Between the two rollers of a conveyor's level infeed, the belt slides over a fixed bed. Design that bed.

- x runs from the first roller's axis toward the tail, z up from the same axis.
- The belt's inner face is at z 40, and the belt is 375 mm wide. Its edges run in grooves in the side rails, 15 mm deep.
- Both rollers are 80 mm across. The second one's axis can be set from x 565 to 615. The bed must come close to both without touching.
- The side rails' inner faces are 350 mm apart, from x 63 to 493.
- Two cross bars, 347 mm long, join the rails at x 230 and 440, z 0. At each end of a bar, two M6 screws pass from the rail into it, 18 mm either side of its middle.
- One batch of 25 kg may lie anywhere, with pieces at up to 60 °C.
- The belt runs dry, in dusty halls.
- 300 a year.

The cross bars end 1.5 mm short of each rail, and their screws already pass through that gap. I fold the bed from 1.5 mm sheet as a channel 350 mm wide, so its sides fit there and the same screws clamp it.

Only the tabs at the bars, each 60 mm wide, reach down to the screws. Between them the sides are rims 22 mm deep, which stiffen the long edges.

The top runs from x 20 to 545. Its end is then 20 mm from a roller's axis, and the gap under the edge is √(20² + 38.5²) - 40 = 3.4 mm. At the tail this holds with the roller at its nearest setting. Beyond the rails the top carries on as a tongue 341 mm wide, without sides.

Galvanised DX51D needs no paint, which a dry belt would rub off. Laser and press brake make 300 a year without a tool of their own.

The part in FreeCAD (millimetres):

```python
"""Infeed bed."""

import FreeCAD as App
import Part
from FreeCAD import Vector

INFEED_RUN = 590  # first roller's axis to the second's, at the middle of its travel
HALF = 200  # middle to the outer face of a rail
RAIL_W = 25
INNER = HALF - RAIL_W
INFEED_RAIL = (63, 493)
BED_T, BED_FLANGE, BED_RIM, BED_TAB, BED_CORNER, BED_GAP = 1.5, 52, 22, 60, 8, 20
CROSS_PORTS = 36
INFEED_CROSS = (230, 440)
ROLLER_D = 80
ROLLER_R = ROLLER_D / 2
TAKE_UP = 25  # each way
SIDES = (-1, 1)  # near, far


def block(x0, x1, y0, y1, z0, z1):
    return Part.makeBox(x1 - x0, y1 - y0, z1 - z0, Vector(x0, y0, z0))


def rounded_bar(x0, x1, half, z0, z1, radius):
    """A bar along x, with its two long top edges rounded."""
    bar = block(x0, x1, -half, half, z0, z1)
    edges = [e for e in bar.Edges
             if e.CenterOfMass.z > z1 - 0.01 and abs(e.CenterOfMass.y) > half - 0.01]
    return bar.makeFillet(radius, edges)


def cross_screws(places):
    return [(x + s * CROSS_PORTS / 2, 0) for x in places for s in SIDES]


def bed_tongue(t):
    """Half the width of a bed where it has no flanges."""
    return INNER - 3 * t


INFEED_BED = (BED_GAP, INFEED_RUN - TAKE_UP - BED_GAP)


def between_tabs(flange_ends, cross):
    """The stretches of a bed's flange that are only a rim: its tabs go down to the cross members."""
    edges = [flange_ends[0] - BED_TAB, *[x + s * BED_TAB / 2 for x in cross for s in SIDES], flange_ends[1] + BED_TAB]
    return list(zip(edges[::2], edges[1::2]))


ends = INFEED_BED
flange_ends = INFEED_RAIL
cross = INFEED_CROSS
t = BED_T

# folded U, with bends of inside radius t
rim = ROLLER_R - BED_FLANGE
outside = rounded_bar(*flange_ends, INNER, rim, ROLLER_R, 2 * t)
inside = rounded_bar(*flange_ends, INNER - t, rim, ROLLER_R - t, t)
sheet = outside.cut(inside)
sheet = sheet.fuse(block(*ends, -bed_tongue(t), bed_tongue(t), ROLLER_R - t, ROLLER_R)).removeSplitter()

# gaps between the tabs, and screw holes, through both flanges
reach = INNER + 1
cuts = []
for x0, x1 in between_tabs(flange_ends, cross):
    gap = block(x0, x1, -reach, reach, -BED_FLANGE, ROLLER_R - BED_RIM)
    cuts.append(gap.makeFillet(BED_CORNER, [e for e in gap.Edges if e.BoundBox.YLength > 1]))
for x, z in cross_screws(cross):
    cuts.append(Part.makeCylinder(6.6 / 2, 2 * reach, Vector(x, -reach, z), Vector(0, 1, 0)))

result = sheet.cut(cuts).removeSplitter()
Part.show(result)
```
